- A robot's bumper rail runs round each end of its base. This part joins the rail to the frame's supports.
- Datum: the vertical axis on which the rail's curve is centred.
- The rail is a 6 mm thick, 30 mm high bar with an inside radius of 317 mm. M5 countersunk screws, 12 mm long, come through it from outside, 3.3° to each side of the support's middle.
- At some supports two rails meet end to end, and each gets one of the two screws.
- The support behind is either the mitred end of a 20 mm square steel tube, about 22 mm wide along the curve, or the edge of a 3 mm steel plate, 18 mm high.
- Nobody can reach a nut behind the rail.
- Load: 400 N inward from a collision, or 225 N upward when the robot is pushed sideways and leans on the rail.
- 40 a year.

The rail needs a curved seat with threads in it, on a support that is too narrow to hold two screws. I make it a strip of 25 × 5 mm steel bar, rolled so that its outside has the rail's 317 mm radius, and weld it to the support.

It spans 9.5°, or 53 mm. The screws sit 18 mm from its middle, clear of the square tube behind and its weld, and 8 mm from the ends. Five millimetres of steel give an M5 thread six turns. A 12 mm screw passes 6 mm of rail and fills the whole thread.

At 25 mm high it stands 2.5 mm above and below the square tube, which gives the weld a ledge, and it stays hidden behind the 30 mm rail. The holes are drilled and tapped after welding, so that they land where the rail's holes are.

CAD program (build123d, mm):

```python
"""Rail foot. It lies across the x axis."""

from build123d import *

RAIL_R = 317
RAIL_Z = 40
RAIL_FOOT, RAIL_FOOT_ANGLE, RAIL_SCREW_ANGLE = (5, 25), 9.5, 3.3
HIGH = (Align.CENTER, Align.CENTER, Align.MAX)
UP = (0, 0, 1)
BACK = (0, 1, 0)
LEFT = (1, 0, 0)
RIGHT = (-1, 0, 0)
CUT = Mode.SUBTRACT


def at(point, way=UP, x=None):
    """The place whose z axis points along way."""
    return Location(Plane(origin=point, x_dir=x, z_dir=way))


def bore(places, d, depth):
    """Holes that go into the piece, against each place's z axis."""
    with Locations(*places):
        Cylinder(d / 2, depth, align=HIGH, mode=CUT)


RAIL_FOOT_START = Plane(Rot(0, 0, -RAIL_FOOT_ANGLE / 2) * at((RAIL_R - RAIL_FOOT[0] / 2, 0, RAIL_Z), BACK, RIGHT))
RAIL_FOOT_SEATS = [Rot(0, 0, side * RAIL_SCREW_ANGLE) * at((RAIL_R, 0, RAIL_Z), LEFT) for side in (1, -1)]

with BuildPart() as foot:
    with BuildSketch(RAIL_FOOT_START):
        Rectangle(*RAIL_FOOT)
    revolve(axis=Axis.Z, revolution_arc=RAIL_FOOT_ANGLE)
    bore(RAIL_FOOT_SEATS, 5, RAIL_FOOT[0] + 1)  # M5

result = foot.part
```
